- Keeps a small motor in its pod on a toy quadcopter; also a visible colour accent.
- Datum: the motor's axis, at the pod's top face.
- Motor: 6.0 mm can, standing 3.9 mm above the datum. Its propeller pulls it upward with up to 0.15 N.
- Propeller: the hub, 3.3 mm at its widest, begins 4.3 mm above the datum; the blades sweep from 5.1 mm up.
- Pod: 7.9 mm across at the top. Two opposite slots, 2.3 mm wide, reach out to 4.3 mm from the axis. In each, a ledge faces down 3.0 mm below the datum, with a recess under it out to 4.75 mm.
- Fitted by a straight push, without tools.
- 800,000 a year, four per aircraft.

The propeller's lift tries to draw the motor out, so the cap needs a positive hold, not just friction. Two lugs reach down the pod's slots and hook under the ledges, with 0.25 mm of play.

Each lug is 0.8 mm thick and bends over a free length of 3.25 mm. To pass the slot its barb must move in by 0.35 mm, a strain of 1.5 × 0.8 × 0.35 / 3.25² = 4%. PP stands that for a single fitting. The gap of 0.45 mm between lug and can leaves room for the movement.

The roof sits 0.2 mm above the can and is 0.72 mm thick, so it ends under the blades. Its 4.0 mm hole lets the hub turn freely and still covers the can's rim.

The injection mould's parting steps round the lugs to their barbs, and no slide is needed.

CAD program (CadQuery, mm):

```python
"""Motor cap. It stands on the pod and keeps the motor in; its two lugs catch under the ledges in the pod's slots.
The datum, the pod's top face, lies at z = 12."""

from math import radians, tan
import cadquery as cq

DRAFT = 0.7
LATCH_PLAY = 0.25  # between a barb and its ledge
STRUT_Z = 7.9
MOTOR_D = 6.0
MOTOR_L = 15.0
MOTOR_Z = 0.9
COLLAR_Z = 12.0
CAP_D, CAP_T, CAP_HOLE_D, CAP_PLAY = 7.5, 0.72, 4.0, 0.2
LUG_W, LUG_R, LUG_T = 2.0, 4.25, 0.8
LUG_BARB, LEDGE_Z = 0.4, 9.0  # how far a barb stands out from its lug, and the height of the pod's ledges
MOTOR_TOP = MOTOR_Z + MOTOR_L


def turned(*profile):
    """A solid of revolution about z, from corners (r, z)."""
    return cq.Workplane("XZ").polyline(profile).close().revolve(360, (0, 0, 0), (0, 1, 0))


def pin(d, z0, z1, draft=DRAFT):
    """A round pin or boss of diameter d at z0, which narrows toward z1."""
    return turned((0, z0), (d / 2, z0), (d / 2 - abs(z1 - z0) * tan(radians(draft)), z1), (0, z1))


def slab(width, *profile):
    """A profile of corners (x, z), drawn out along y to both sides."""
    return cq.Workplane("XZ").polyline(profile).close().extrude(width / 2, both=True)


r, ceiling, inner, barb = MOTOR_D / 2, MOTOR_TOP + CAP_PLAY, LUG_R - LUG_T, LEDGE_Z - LATCH_PLAY
root = [(inner, COLLAR_Z), (r, COLLAR_Z), (r, COLLAR_Z + 0.9), (LUG_R - 0.3, COLLAR_Z + 0.9), (LUG_R - 0.04, COLLAR_Z + 0.6)]
hook = [(LUG_R, barb), (LUG_R + LUG_BARB, barb), (LUG_R + LUG_BARB, barb - 0.2), (LUG_R - 0.05, STRUT_Z), (inner + 0.15, STRUT_Z), (inner + 0.03, barb)]

cap = pin(CAP_D + 0.1, COLLAR_Z, ceiling + CAP_T).faces(">Z").edges().fillet(0.4)
for angle in (90, 270):
    cap = cap.union(slab(LUG_W, *root, *hook).rotate((0, 0, 0), (0, 0, 1), angle))
cap = cap.cut(turned((0, COLLAR_Z), (r + 0.3, COLLAR_Z), (r + 0.08, COLLAR_Z + 0.3), (r + 0.04, ceiling), (CAP_HOLE_D / 2, ceiling), (CAP_HOLE_D / 2 + 0.15, ceiling + CAP_T), (0, ceiling + CAP_T)))

result = cap
```
